A servo's last pinion needs its driven wheel. Take the face that rests against the pinion's full teeth as zero, mm.

The wheel fits on the pinion's hardened, toothed stub: 11 teeth of module 0.4, shift 0.45, tips turned down to Ø4.7, 2.0 long. It is driven by another 11-tooth pinion, module 0.3, shift +0.45, on an axis 7.8 away. The output wheel turns just below, with its top at −0.2, and a bush flange lies above at 2.1. On the far side, 9.8 away, stands the output shaft with a Ø6.6 collar.

At stall the wheel passes 0.77 N m for up to 8 s, and it must never slip on the stub. It runs in grease at up to 380 rpm. Backlash in its mesh should be about 0.024. We can't grind inside a hole this small. Quantity: 3,000 a year.

With 7.8 mm centres at module 0.3, the wheel has 41 teeth. The shift of −0.45 matches its pinion and brings the outside to Ø12.63, which passes the output shaft's collar by 0.18 mm. The face is 1.9 mm, most of the height available, because the teeth take 0.77 / 0.00615 = 125 N at stall.

It is parted from 16MnCr5 bar, broached, hobbed, case-hardened and ground flat.

The hole is broached to the stub's own tooth form. It grips the tips by 0.02 mm on diameter, and the flanks, with 0.02 mm of clearance, carry the torque if the grip gives. A Ø4.1 pilot hole clears the stub's roots. Since the hole can't be ground after hardening, it is kept free of carbon, stays softer and gives to the hard stub. A small countersink on the pinion's side starts the press straight.

The model, in CadQuery:

```python
"""Third wheel, drawn upside down: z = 0 is the face toward the bush flange, and the face against the pinion's full teeth, the brief's zero, lies at z = 1.9."""

import math
import cadquery as cq

PRESSURE_ANGLE = 20
NICKEL = 0.005  # on the output gear, teeth included


def mesh(module, pinion, wheel, shift, topped, backlash, coat=0):
    """A pinion and its wheel, each as module, teeth, shift, tip, thinning; topped: how much of the pinion's diameter is turned off, to leave a land of 0.4 modules.
    The wheel's teeth are cut thinner by the coat on both flanks, so the backlash is that of the finished pair."""
    coat_room = 2 * coat / math.cos(math.radians(PRESSURE_ANGLE))
    return ((module, pinion, shift, module * (pinion + 2 + 2 * shift) - topped, backlash / 2),
            (module, wheel, -shift, module * (wheel + 2 - 2 * shift), backlash / 2 + coat_room))


_, THIRD_WHEEL = mesh(0.3, 11, 41, 0.45, topped=0.06, backlash=0.024)
THIRD_PINION, _ = mesh(0.4, 11, 38, 0.45, topped=0.06, backlash=0.016, coat=NICKEL)
THIRD_FACE = 1.9
PRESS = 0.02
FLANK_PLAY = 0.02
STUB_D, STUB_PILOT = 4.7, 4.1  # a pinion's turned-down teeth, and the hole that its wheel is broached from
BLEND = 0.1


def polar(radius, angle):
    return radius * math.cos(angle), radius * math.sin(angle)


def teeth(m, z, shift, tip, thinning):
    """Involute spur teeth with round roots, the first on +x."""
    alpha = math.radians(PRESSURE_ANGLE)
    pitch, outer = m * z / 2, tip / 2
    base, root = pitch * math.cos(alpha), pitch - m * (1.25 - shift)
    foot = max(base, root + 0.4 * m)
    middle = (foot + outer) / 2
    thickness = m * (math.pi / 2 + 2 * shift * math.tan(alpha)) - thinning

    def half(radius):
        pressure = math.acos(min(1, base / radius))
        return thickness / (2 * pitch) + math.tan(alpha) - alpha - math.tan(pressure) + pressure

    step = 2 * math.pi / z
    outline = cq.Workplane("XY").moveTo(*polar(foot, -half(foot)))
    for k in range(z):
        a = k * step
        outline = (
            outline
            .threePointArc(polar(middle, a - half(middle)), polar(outer, a - half(outer)))
            .threePointArc(polar(outer, a), polar(outer, a + half(outer)))
            .threePointArc(polar(middle, a + half(middle)), polar(foot, a + half(foot)))
            .threePointArc(polar(root, a + step / 2), polar(foot, a + step - half(foot)))
        )
    return outline.close()


def stub_socket(pinion):
    """A wheel's hole: it grips the tips of the pinion's teeth, and their flanks key it."""
    module, count, shift, _, thinning = pinion
    return teeth(module, count, shift, STUB_D - PRESS, thinning - FLANK_PLAY)


face = THIRD_FACE
socket_lead_in = STUB_D + 2 * BLEND

result = (
    teeth(*THIRD_WHEEL).extrude(face)
    .faces(">Z").workplane(origin=(0, 0, face))
    .cskHole(STUB_PILOT, socket_lead_in, 90)
    .cut(stub_socket(THIRD_PINION).extrude(face))
)
```
